Where a rope drive reaches the winch on a wearer's wrist, this fitting ends the rope's sheath and adjusts the rope's tension. It screws into an M3 × 0.5 hole, tapped 10 mm deep in the end of a 5.4 mm tube. A 0.6 mm rope runs through its middle, and a 1.8 mm sheath pushes against it from outside with up to 108 N. It must take up 4 mm of slack with a small spanner while the sheath stays still, and a surface lies 2.9 mm below its axis. The sheath's shrink tube needs a tail to cover, but must not grip it, so that the fitting can turn. The drive is used indoors and dry; 60 fittings are needed a year.

The rope's own pull keeps the sheath in, so the sheath can sit loose in a socket and the fitting can turn round it. Brass hexagon bar, 3.2 mm across flats, gives the spanner its faces without milling, and everything else is turned. The corners are taken down to 3.6 mm diameter, which clears the surface below.

The socket is 1.9 mm wide and 5.9 mm deep. It ends on a shoulder round a 1.3 mm rope bore. The sheath bears there on π/4 × (1.8² − 1.3²) = 1.2 mm², so 108 N gives 89 MPa, which brass carries.

The spigot is 9 mm long. Backed out by 4 mm, it still has 4.6 mm of thread in the hole, one and a half diameters. A relief 1.1 mm long under the head lets the head seat flat when screwed home. Behind the head, a tail 2.8 mm in diameter and 4 mm long takes the shrink tube.

CAD program (build123d, mm):

```python
"""Ferrule."""

from functools import cache
from build123d import *

KEEP = Mode.INTERSECT
BOND = 0.05  # play all round the sheath in its socket
FERRULE_D, FERRULE_AF, FERRULE_L, SHEATH_D = 3.6, 3.2, 2.6, 1.8
FERRULE_TAIL = (2.8, 4)
FERRULE_THREAD = (3, 0.5)
SPIGOT_L = 9


def turned(profile):
    """Revolves a list of (radius, z) about z."""
    with BuildSketch(Plane.XZ) as sketch:
        Polygon(*profile, align=None)
    revolve(sketch.sketch, Axis.Z)


def ferrule_profile(spigot):
    """From the spigot's tip, past the thread's relief, the head and the tail, into the sheath's socket."""
    (d, pitch), (tail_d, tail_l), rope, socket = FERRULE_THREAD, FERRULE_TAIL, 0.65, SHEATH_D / 2 + BOND
    core, relief, end = d / 2 - 0.7 * pitch, 2.2 * pitch, -FERRULE_L - tail_l
    return [(rope, spigot), (core, spigot), (d / 2, spigot - d / 2 + core), (d / 2, relief), (core, relief), (core, 0), (FERRULE_D / 2, 0), (FERRULE_D / 2, -FERRULE_L),
            (tail_d / 2, -FERRULE_L), (tail_d / 2, end), (socket, end), (socket, -0.7), (rope, -0.7)]


@cache
def make_ferrule(spigot):
    """Takes a sheath's end, and is its adjuster; the spigot points to +z. A spanner turns it round the sheath, which the rope's pull keeps in; the sheath's shrink tube only covers its tail."""
    with BuildPart() as ferrule:
        turned(ferrule_profile(spigot))
        with BuildSketch():
            RegularPolygon(FERRULE_AF / 2, 6, major_radius=False)
        extrude(amount=spigot + FERRULE_L + FERRULE_TAIL[1], both=True, mode=KEEP)
    return ferrule.part


result = make_ferrule(SPIGOT_L)
```
